A drone motor needs a carrier inside its housing.

- Datum: motor axis, with z = 0 on the face the motor stands on.
- Motor base: 60 mm across, four M3 threads on 16 mm radius at 45°. Its shaft end and lower bearing, 15 mm across, should stay open to air.
- Housing: four 7.5 mm bosses bear on the same face at 41 mm radius, at 45°, with M3 threads. M3 studs come up through from 5.5 mm hexagon spacers below.
- Three 2.6 mm motor leads rise at x = 22, 25 and 28, y = 0.
- Room: 47 mm radius. Housing ribs stand at 150°, 180° and 210°, outside 36 mm radius.
- Load: 35 N upward from the motor and 1 N·m of torque, with constant vibration. Rain can reach it.
- Make 360 a year.

All the fixings lie on one plane, so a flat 2 mm plate of 6061-T6 does the job. It is laser-cut, tumbled and anodised.

The shape is a 40 mm disc under the motor with four 10 mm arms out to the bosses. The open quarters let air through, pass the leads at x = 22 to 28 and miss the housing's ribs. The arms end at 46 mm radius, inside the 47 mm allowed.

Each arm carries about 8.75 N. At the disc's edge, 21 mm from the boss, that is 184 N·mm on a 10 x 2 mm section, or 28 MPa. The torque puts 1000 / (4 x 41) = 6.1 N sideways on each boss. At the same place that is 128 N·mm on the section's edge, or 3.8 MPa more. Under constant vibration the limit is fatigue, not yield: the sum, just under 32 MPa, is a third of the alloy's fatigue strength of about 97 MPa.

Eight 3.4 mm holes take the M3 screws and studs. A 15 mm centre hole keeps the lower bearing open. All eight inner corners, where the arms meet the disc, have 4 mm fillets.

CAD program (build123d, mm):

```python
"""Motor plate. Its underside is drawn on z = 0, so the face that the motor stands on, the brief's datum, is at z = 2."""

import math
from build123d import *

M3_CLEAR = 3.4
MOTOR_PLATE_T = 2
MOTOR_PLATE_R = 41
MOTOR_SCREW_R, MOTOR_SCREW_ANGLES = 16, (45, 135, 225, 315)  # four M3 on a 32 circle
BEARING_D = 15


def polar(radius, angle):
    return radius * math.cos(math.radians(angle)), radius * math.sin(math.radians(angle))


with BuildPart() as plate:
    with BuildSketch() as outline:
        Circle(MOTOR_SCREW_R + 4)
        for angle in MOTOR_SCREW_ANGLES[:2]:
            SlotCenterToCenter(2 * MOTOR_PLATE_R, 10, rotation=angle)
        fillet([v for v in outline.vertices() if math.hypot(v.X, v.Y) < MOTOR_PLATE_R / 2 and abs(v.Y) > 1], 4)
        Circle(BEARING_D / 2, mode=Mode.SUBTRACT)
        with Locations(*[polar(radius, angle) for radius in (MOTOR_SCREW_R, MOTOR_PLATE_R) for angle in MOTOR_SCREW_ANGLES]):
            Circle(M3_CLEAR / 2, mode=Mode.SUBTRACT)
    extrude(amount=MOTOR_PLATE_T)

result = plate.part
```
